- Nine in each reader, 13,500 a year: each ends one 1 mm polymer fibre and places its light under a lens.
- Datum: a shoulder inside an aluminium bar, where the fibre's face must lie.
- Seat: a 3.0 mm bore, 3.5 mm deep from the bar's underside up to the shoulder. A 1.5 mm light bore continues from there.
- An M2 screw presses from the side, 1.5 mm below the shoulder. It must not crush the fibre.
- Below the bar is a 2 mm deck with openings 8 mm wide; nothing rigid may stand out below the deck.
- The fibre may be at most 0.1 mm off the bore's axis.
- Fibre and part are joined and polished together beforehand, then plugged in from below.
- Dry and dark, 15 to 35 °C.

A soft 1 mm fibre cannot be clamped directly, so it gets a sleeve. Brass C360 suits 13,500 small turned pieces a year: it cuts quickly and takes a clean 1.1 mm bore through 5 mm.

The outside is 2.96 mm, which slides into the 3.0 mm seat and can sit 0.02 mm off its axis. The bore leaves 0.05 mm round the fibre for potting resin. Together the fibre is at most 0.07 mm out, within the 0.1 mm allowed.

The wall is 0.93 mm thick, so the side screw bears on brass and not on the fibre. The upper end is polished flush with the fibre and rests on the shoulder, which sets the distance to the lens. A 0.3 mm chamfer there eases it into the seat and still leaves a flat ring round the light bore.

Of the 5 mm length, 1.5 mm stands out below the bar, inside the deck's thickness.

CAD program (CadQuery, mm):

```python
"""Fibre tip. A fibre is potted in it and polished flush with its end at z = 0."""

import cadquery as cq

TIP_D = 3
TIP_L = 5
TIP_BORE = 1.1
SLIP = 0.04
EDGE = 0.3

tip = (
    cq.Workplane("XY")
    .circle((TIP_D - SLIP) / 2)
    .extrude(-TIP_L)
    .faces(">Z")
    .edges()
    .chamfer(EDGE)
    .faces(">Z")
    .workplane(origin=(0, 0, 0))
    .hole(TIP_BORE)
)

result = tip
```
